The last gear of a servo is also its output shaft. z = 0 is the lower bearing's lower face.

- Ball bearings, 6 mm bore, 3.5 wide: z = 0 and 16.2.
- Driving pinion, 11.25 mm away: 11 teeth, module 0.5, 25 degrees, shift +0.5, free from z = 7.7 to 13.2; reduction 34 : 11. A 15.6 mm wheel on its axis begins at 13.2.
- A 15.25 mm wheel on that axis turns at z = 3.9 to 4.9.
- The case is 18 mm wide inside.
- Top: standard 25-tooth servo spline, 5.9 mm, z = 19.7 to 23.6, with an M3 thread for a 6 mm screw.
- Bottom: a plastic coupler, 4.24 mm round with flats 3.88 apart and 3 long, pressed in to drive the sensor.

Torque is 1.5 N m working and 5 N m at stall. Our hobs start at module 0.3. We need 30,000 a year.

The spline is about module 0.22, finer than our hobs, so the blank is metal injection moulded with spline and socket in place. The wheel is then hobbed, the thread tapped, and the piece case-hardened, for 588 N at the teeth at stall.

Thirty-four teeth with a shift of -0.5 measure 17.5 mm over the tips, inside the 18 mm case. The face is 5 mm wide, which leaves 0.5 mm under the neighbouring wheel. Both faces are hollowed to a 1.8 mm web, and a 2.3 mm hole runs right through, so no thick lump has to sinter.

Journals are ground to 5.995 mm. The neck between them is 6.6 mm: enough shoulder for the bearings, 0.3 mm clear of the low wheel and 0.15 mm clear of the 15.6 mm one, which sets the limit. Under the spline, 5.3 mm across the roots and 3 mm bored, stall torque makes 190 MPa in shear. The socket is 3.5 mm deep, so the coupler sits fully inside.

CAD program (CadQuery, mm):

```python
"""Output gear. Origin: the shaft's lower end, level with the lower bearing."""

import math
import cadquery as cq

CASE_H = 40
LEAD_IN, INSIDE_R = 0.3, 0.4


class Gear:
    def __init__(self, module, teeth, shift, tip, backlash, angle=20):  # tip: the blank's diameter; backlash: taken off each tooth
        self.module, self.teeth, self.shift = module, teeth, shift
        self.tip, self.backlash, self.angle = tip, backlash, angle


OUTPUT_WHEEL = Gear(0.5, 34, -0.5, 17.5, 0.015, 25)
SPLINE, SPLINE_ROOT_D = Gear(0.22, 25, -0.1, 5.9, 0.02, 30), 5.3  # the hobby servo standard 25T, with an M3 thread


def root_d(gear):
    return gear.module * (gear.teeth - 2.5 + 2 * gear.shift)


SEAT_PLAY = 0.005
BUSH_L = 2.6
BEARING_BORE = 6
BEARING_W = 3.5
DECK_LOW, DECK_TOP = 21.5, 23.8
LOWER_BEARING_Z = DECK_TOP - BEARING_W
END_PLAY, SHAFT_END_PLAY = 0.1, 0.15  # at each face of the gears on the driving pinion's axis; at each shoulder of this shaft
WHEEL_GAP = 0.55  # between gears that overlap: 0.2 is left when both float toward each other
GEAR_A_Z, WHEEL_A_W = DECK_LOW + BUSH_L + END_PLAY, 1
WHEEL_B_Z, WHEEL_B_W = GEAR_A_Z + WHEEL_A_W + WHEEL_GAP, 1.7
PINION_C_Z = WHEEL_B_Z + WHEEL_B_W + WHEEL_GAP
OUTPUT_WHEEL_W, OUTPUT_WEB, OUTPUT_RIM_BORE, OUTPUT_NECK_D, OUTPUT_CORE_D = 5, 1.8, 12.5, 6.6, 2.3
SPLINE_Z, SPLINE_TOP = CASE_H, 43.9
CENTRE_THREAD, CENTRE_PITCH, CENTRE_THREAD_L, CENTRE_DRILL_L = 3, 0.5, 6.5, 8
SOCKET_D, SOCKET_W, SOCKET_DEPTH = 4.2, 3.8, 3.5  # takes the coupler between two flats


def polar(radius, angle):
    return radius * math.cos(angle), radius * math.sin(angle)


def level(z):
    return cq.Workplane("XY", origin=(0, 0, z))


def teeth_outline(plane, gear, root=None):
    """Involute teeth, the first one on +x; root may cut them short."""
    pitch_r, pressure = gear.module * gear.teeth / 2, math.radians(gear.angle)
    base_r, tip_r, root_r = pitch_r * math.cos(pressure), gear.tip / 2, (root or root_d(gear)) / 2
    thickness = gear.module * (math.pi / 2 + 2 * gear.shift * math.tan(pressure)) - gear.backlash

    def half(radius):
        slope = math.acos(min(base_r / radius, 1))
        return thickness / (2 * pitch_r) + math.tan(pressure) - pressure - math.tan(slope) + slope

    gap_r = root_r if root else root_r + gear.module / 4  # where the rounded root begins
    step = 2 * math.pi / gear.teeth
    radii = [gap_r + (tip_r - gap_r) * (k / 4) ** 1.5 for k in range(5)]
    outline = plane.moveTo(*polar(gap_r, -half(gap_r)))
    for k in range(gear.teeth):
        turn = k * step
        outline = (
            outline
            .spline([polar(r, turn - half(r)) for r in radii[1:]], includeCurrent=True)
            .threePointArc(polar(tip_r, turn), polar(tip_r, turn + half(tip_r)))
            .spline([polar(r, turn + half(r)) for r in reversed(radii[:-1])], includeCurrent=True)
            .threePointArc(polar(root_r, turn + step / 2), polar(gap_r, turn + step - half(gap_r)))
        )
    return outline.close()


def turned(points):
    """A turned piece, from the (diameter, z) corners of half its section."""
    return cq.Workplane("XZ").polyline([(d / 2, z) for d, z in points]).close().revolve(360, (0, 0, 0), (0, 1, 0))


def spline_stem(length):
    """The 25T spline, with a lead-in at its end."""
    size = SPLINE.tip
    lead_in = turned([(size - 2 * LEAD_IN, length), (size + 2 * LEAD_IN, length), (size + 2 * LEAD_IN, length - 2 * LEAD_IN)])
    return teeth_outline(level(0), SPLINE, root=SPLINE_ROOT_D).extrude(length).cut(lead_in)


def wheel_hollow(face, floor, floor_side):
    """One face of the output wheel is cored down to a web; z is counted as in the output gear."""
    return (
        turned([(OUTPUT_NECK_D, face), (OUTPUT_RIM_BORE, face), (OUTPUT_RIM_BORE - LEAD_IN, floor), (OUTPUT_NECK_D + LEAD_IN, floor)])
        .faces(floor_side).edges().fillet(INSIDE_R)
    )


wheel_z, spline_z, top = (z - LOWER_BEARING_Z for z in (PINION_C_Z, SPLINE_Z, SPLINE_TOP))
wheel_top, hollow_depth = wheel_z + OUTPUT_WHEEL_W, (OUTPUT_WHEEL_W - OUTPUT_WEB) / 2
low_shoulder, high_shoulder = BEARING_W + SHAFT_END_PLAY, spline_z - BEARING_W - SHAFT_END_PLAY
journal_d = BEARING_BORE - SEAT_PLAY

shaft = turned([
    (0, 0), (journal_d - 2 * LEAD_IN, 0), (journal_d, LEAD_IN), (journal_d, low_shoulder), (OUTPUT_NECK_D, low_shoulder),
    (OUTPUT_NECK_D, high_shoulder), (journal_d, high_shoulder), (journal_d, spline_z), (0, spline_z)])
two_flats = cq.Sketch().circle(SOCKET_D / 2).rect(2 * SOCKET_D, SOCKET_W, mode="i")

result = (
    shaft
    .union(teeth_outline(level(wheel_z), OUTPUT_WHEEL).extrude(OUTPUT_WHEEL_W))
    .cut(wheel_hollow(wheel_z, wheel_z + hollow_depth, ">Z"))
    .cut(wheel_hollow(wheel_top, wheel_top - hollow_depth, "<Z"))
    .union(spline_stem(top - spline_z).translate((0, 0, spline_z)))
    .cut(level(0).placeSketch(two_flats).extrude(SOCKET_DEPTH))
    .cut(level(top).circle(CENTRE_THREAD / 2).extrude(-CENTRE_THREAD_L))
    .cut(level(top).circle((CENTRE_THREAD - CENTRE_PITCH) / 2).extrude(-CENTRE_DRILL_L))
    .cut(level(top).circle(OUTPUT_CORE_D / 2).extrude(-top))
)
```
